Two M10 hexagon screws set the belt's tension on a linear axis, and vibration must not turn them back. Design the piece that covers and locks them. It sits on the outside of the end plate.

Datum is the point midway between the screws, on the plate's face. The heads are at 34.5 mm to each side, 16 mm across flats, and stand 2.4 mm proud of the face. M4 threads, 9 mm deep, are at 50.5 mm to each side on the same line. The fitter should be able to lock the screws at small steps of adjustment. Nothing may stick out that could catch a sleeve or strap. It carries no belt load. Indoor use, 150 a year.

One long pocket over both heads locks them with no loose parts. It is 16.5 mm wide for the 16 mm flats, so a screw is held at every sixth of a turn, which is 0.25 mm of travel at M10's 1.5 mm pitch. It is 90 mm long, and the outer corners of the heads, about 44 mm from the middle, still fit.

A depth of 3 mm clears the 2.4 mm heads and lets the guard lie flat on the plate. In 5 mm aluminium that leaves a 2 mm floor, enough for a part that only resists turning.

The blank, 112 × 35 mm with 4 mm corners, is laser-cut from 6061-T6 sheet. The pocket is milled, and two holes are drilled and countersunk so that the M4 heads end flush.

The model, in build123d:

```python
"""Tension guard. Its pocket goes over the flats of both tension screws, and locks them at every sixth of a turn."""

from build123d import *

def grid(xs, ys):
    return [(x, y) for x in xs for y in ys]


def both(*sizes):
    return sorted(sign * size for size in sizes for sign in (-1, 1))


CLEARANCE = {4: 4.5, 6: 6.6, 8: 9.0, 10: 11.0}
COUNTERSINK = {4: 9.0, 8: 18.0}
HEX_FLATS = 16
GUARD_L, GUARD_H, GUARD_T, GUARD_R = 112, 35, 5, 4  # behind the far end plate
GUARD_SCREW_Y = 50.5
LOCK_L, LOCK_W, LOCK_R, LOCK_DEPTH = 90, HEX_FLATS + 0.5, 4.5, 3


def countersunk(size):
    CounterSinkHole(CLEARANCE[size] / 2, COUNTERSINK[size] / 2, counter_sink_angle=90)


with BuildPart() as guard:
    with BuildSketch():
        RectangleRounded(GUARD_L, GUARD_H, GUARD_R)
    extrude(amount=GUARD_T)
    with BuildSketch():
        RectangleRounded(LOCK_L, LOCK_W, LOCK_R)
    extrude(amount=LOCK_DEPTH, mode=Mode.SUBTRACT)
    with Locations((0, 0, GUARD_T)), Locations(grid(both(GUARD_SCREW_Y), [0])):
        countersunk(4)

result = guard.part
```
